Two neighbouring AA cells, lying opposite ways round, must be joined in series at the end wall of a toy's battery bay. The bay has two such places, so we need 400,000 pieces a year.

Measure from the wall's face and the cells' axes, which are 14.6 mm apart. The wall has two upright slots, open below, 23.7 mm from bottom to bottom and 0.5 mm wide. Their hooked edges stand 1.6 mm off the wall. The bay is free for 7.4 mm above and below the axes, but 45° bevels cut its upper corner: at the slot only 6.4 mm is left above.

One cell offers its plus pole, which stands out at least 1 mm. A reversed cell's flat end, resting on the hooks, must not be touched. On the other axis a coil spring of 4.0 mm inner diameter must be centred and soldered. Current reaches 1 A, and the piece must stay put while cells are changed.

The plus pole comes within 0.6 mm of the wall, and a reversed cell stops at 1.6, so the contact point has to lie between. I put it at 1.0: a 0.3 mm strip with a pip embossed 0.7 mm high. A second, equal pip sits on the other axis. Its base is 3.9 mm across and centres the spring for soldering. With both pips alike, one part serves at either end of the bay.

At 400,000 a year it is stamped and embossed in one die, from mild steel DC01, which is cheap and forms well. Nickel plating keeps it from rusting and takes solder.

The plate is 23.6 mm wide and 14.1 high. Its upper corners are rounded by 2 mm, which clears the bevel. It is pushed up the slots from below, and a barb of 0.25 mm on each edge bites into the plastic and holds it.

The model, in build123d:

```python
"""Bridge contact."""

import math
from build123d import *

CELL_PITCH = 14.6
CONTACT_T, CONTACT_W, CONTACT_LOW, CONTACT_HIGH = 0.3, 9, 6.9, 7.2
PIP_D, PIP_H, TAG_W, TAG_H, TAG_HOLE_D = 2.5, 0.7, 2.6, 4.2, 1.1  # the pip meets a plus pole, or centres a spring
BARB, BARB_FROM, BARB_TO = 0.25, 2, 3.4  # on each edge of a contact, above the cells' axis


def outline(corners):
    """A closed wire in XY through corners (u, v) or (u, v, radius)."""
    marks = []
    for k, corner in enumerate(corners):
        at = Vector(*corner[:2])
        if len(corner) == 2:
            marks.append((at,))
            continue
        back, on = ((Vector(*corners[i % len(corners)][:2]) - at).normalized() for i in (k - 1, k + 1))
        half = math.radians(back.get_angle(on)) / 2
        run = corner[2] / math.tan(half)
        marks.append((at + back * run, at + (back + on).normalized() * corner[2] * (1 / math.sin(half) - 1), at + on * run))
    edges = []
    for mark, after in zip(marks, marks[1:] + marks[:1]):
        if len(mark) == 3:
            edges.append(Edge.make_three_point_arc(*mark))
        edges.append(Edge.make_line(mark[-1], after[0]))
    return Wire(edges)


BRIDGE_W = CELL_PITCH + CONTACT_W


def contact_outline(width, tag):
    edge = width / 2
    half = [(edge, -CONTACT_LOW, 1.2), (edge, BARB_FROM), (edge + BARB, BARB_FROM), (edge, BARB_TO), (edge, CONTACT_HIGH, 2)] + [(TAG_W / 2, CONTACT_HIGH, 0.2), (TAG_W / 2, CONTACT_HIGH + TAG_H, 0.8)] * tag
    return half + [(-x, *rest) for x, *rest in reversed(half)]


def pip(base):
    """A raised round with 45 degree sides on the face at that height."""
    return Solid.make_cone(PIP_D / 2 + PIP_H, PIP_D / 2, PIP_H, Plane.XY.offset(base))


pips = (-CELL_PITCH / 2, CELL_PITCH / 2)
width = BRIDGE_W
tag = False

with BuildPart() as plate:
    with BuildSketch():
        add(Face(outline(contact_outline(width, tag))))
        if tag:
            with Locations((0, CONTACT_HIGH + TAG_H - TAG_W / 2)):
                Circle(TAG_HOLE_D / 2, mode=Mode.SUBTRACT)
    extrude(amount=CONTACT_T)
    with Locations([(x, 0) for x in pips]):
        add(pip(CONTACT_T))
        add(pip(0), mode=Mode.SUBTRACT)

result = plate.part
```
